This part carries a converter's circuit board on a vertical wall and sheds 34 W into still air at 40 °C, rising 50 K at most. We need 20,000 a year.

Datum: wall at z 0, centre of the plan, y up, mm.
- Wall: M6 screws at x ±86.5, y ±35.
- Board: 6 mm spacers stand at z 27 on M3 x 16 screws at (−27, −32), (40.4, −34), (±66, 50), (−25.2, 6), (−25.2, 42), (50.4, 29.5). An M3 stud, 4 long, goes at (0, −52).
- Round each of the last three spacers lies a 2 mm thermal pad, x −13.4 to 9.2, y ±17 from the spacer, corners R3, hole 6.6; the third is turned 180°. Devices press on them at z 27.5; squeeze 20%.
- Cover: skirt 157.4 x 125.2 inside, down to z 23.5. Four tabs, 10.6 wide, reach down to z 13, inner faces at x ±77.7, M3 x 8 screws at y ±53, z 18.

Heat and a constant section point to extruded 6063-T6, anodised black to radiate. Ten fins run along y so that air rises between them. They are 20 mm deep and 124 long: 10 x 2 x 20 x 124 mm is 0.05 m². With the base, the legs and some help from the cover I estimate a rise of about 40 K, to be tested.

The fins taper from 3 to 1.4 mm. Their 12.6 mm pitch puts every board screw between two fins or outside the last. The base is 4 mm, which gives the M3 threads eight turns. Pockets 1.1 deep leave 1.6 mm under the devices, so a 2 mm pad is squeezed 20%; an island in each keeps the spacer at z 27.

The legs stand 156 over all, with 0.7 mm of play a side in the skirt. Under the tabs they are milled to 155.2, so the fit doesn't depend on the extrusion's width. Flanges 3 mm thick have open slots 7 wide for the M6 screws.

CAD program (build123d, mm):

```python
"""Heat sink."""

from build123d import *

SINK_W, LEGS_W, LEG_T, FLANGE_T = 186, 156, 3.5, 3
SINK_L = 124  # the cover's end walls stand on it
BASE_Z, BASE_T = 23, 4  # thickness of the base
SINK_TOP = BASE_Z + BASE_T
FINS, FIN_PITCH, FIN_ROOT, FIN_TIP, FIN_Z = 10, 12.6, 3, 1.4, 3
SLOT_W, SLOT_X, SLOT_Y = 7, 86.5, 35  # open slots for M6 wall screws
M3 = 3
LAND_X, LAND_W, LAND_Z, LAND_R = LEGS_W / 2 - 0.4, 11, 12.5, 3.1  # milled to size under each tab, whatever the extrusion's width
GAP = 0.2
TAB_Y = 53
TAB_Z = 18
POSTS = [(-27, -32), (40.4, -34), (-66, 50), (66, 50)]
REST = (0, -52)
PAD_SIDES = (-13.4, 9.2, -17, 17)
PAD_R = 3
POCKET_H = 1.1
ISLAND_D = 6.2
POCKET_SIDES = [side + s * GAP for side, s in zip(PAD_SIDES, (-1, 1, -1, 1))]
CORE_AT = (20, 29.5)
PAIRS = [(-2 * FIN_PITCH, 6, 0), (-2 * FIN_PITCH, 42, 0), (4 * FIN_PITCH, CORE_AT[1], 180)]
SPACERS = POSTS + [pair[:2] for pair in PAIRS]


def level(z):
    return Plane.XY.offset(z)


def panel(x0, x1, y0, y1, radius=0):
    """A rectangle by its sides."""
    with BuildSketch() as s:
        with Locations(((x0 + x1) / 2, (y0 + y1) / 2)):
            RectangleRounded(x1 - x0, y1 - y0, radius) if radius else Rectangle(x1 - x0, y1 - y0)
    return s.sketch


def sink_profile():
    leg = LEGS_W / 2
    with BuildSketch() as s:
        Polygon((0, BASE_Z), (leg - LEG_T, BASE_Z), (leg - LEG_T, 0), (SINK_W / 2, 0), (SINK_W / 2, FLANGE_T),
                (leg, FLANGE_T), (leg, SINK_TOP), (0, SINK_TOP), align=None)
        mirror(about=Plane.YZ)
        with GridLocations(FIN_PITCH, 0, FINS, 1):
            Polygon((-FIN_ROOT / 2, BASE_Z), (-FIN_TIP / 2, FIN_Z), (FIN_TIP / 2, FIN_Z), (FIN_ROOT / 2, BASE_Z), align=None)
        fillet(s.vertices(), 0.6)
    return s.sketch


def pad_outline(sides, radius, hole):
    """A thermal pad, or its pocket round the island on which the spacer stands."""
    with BuildSketch() as s:
        add(panel(*sides, radius))
        Circle(hole / 2, mode=Mode.SUBTRACT)
    return s.sketch


with BuildPart() as p:
    with BuildSketch(Plane.XZ):
        add(sink_profile())
    extrude(amount=SINK_L / 2, both=True)
    with BuildSketch():
        with GridLocations(SINK_W, 2 * SLOT_Y, 2, 2):
            SlotCenterToCenter(SINK_W - 2 * SLOT_X, SLOT_W)
    extrude(amount=FLANGE_T, mode=Mode.SUBTRACT)
    with BuildSketch(level(SINK_TOP)):
        with Locations(*[Location((x, y), turn) for x, y, turn in PAIRS]):
            add(pad_outline(POCKET_SIDES, PAD_R + GAP, ISLAND_D))
    extrude(amount=-POCKET_H, mode=Mode.SUBTRACT)
    with BuildSketch(level(LAND_Z)):
        with GridLocations(2 * LAND_X + 8, 2 * TAB_Y, 2, 2):
            RectangleRounded(8, LAND_W + 2 * LAND_R, LAND_R)
    extrude(amount=SINK_TOP, mode=Mode.SUBTRACT)
    with Locations(*[(x, y, SINK_TOP) for x, y in [*SPACERS, REST]]):
        Hole(M3 / 2, BASE_T + 1)
    with Locations(*[(i * (LEGS_W - LEG_T) / 2, j * TAB_Y, TAB_Z) for i in (-1, 1) for j in (-1, 1)]):
        Cylinder(M3 / 2, LEG_T + 1, rotation=(0, 90, 0), mode=Mode.SUBTRACT)

result = p.part
```
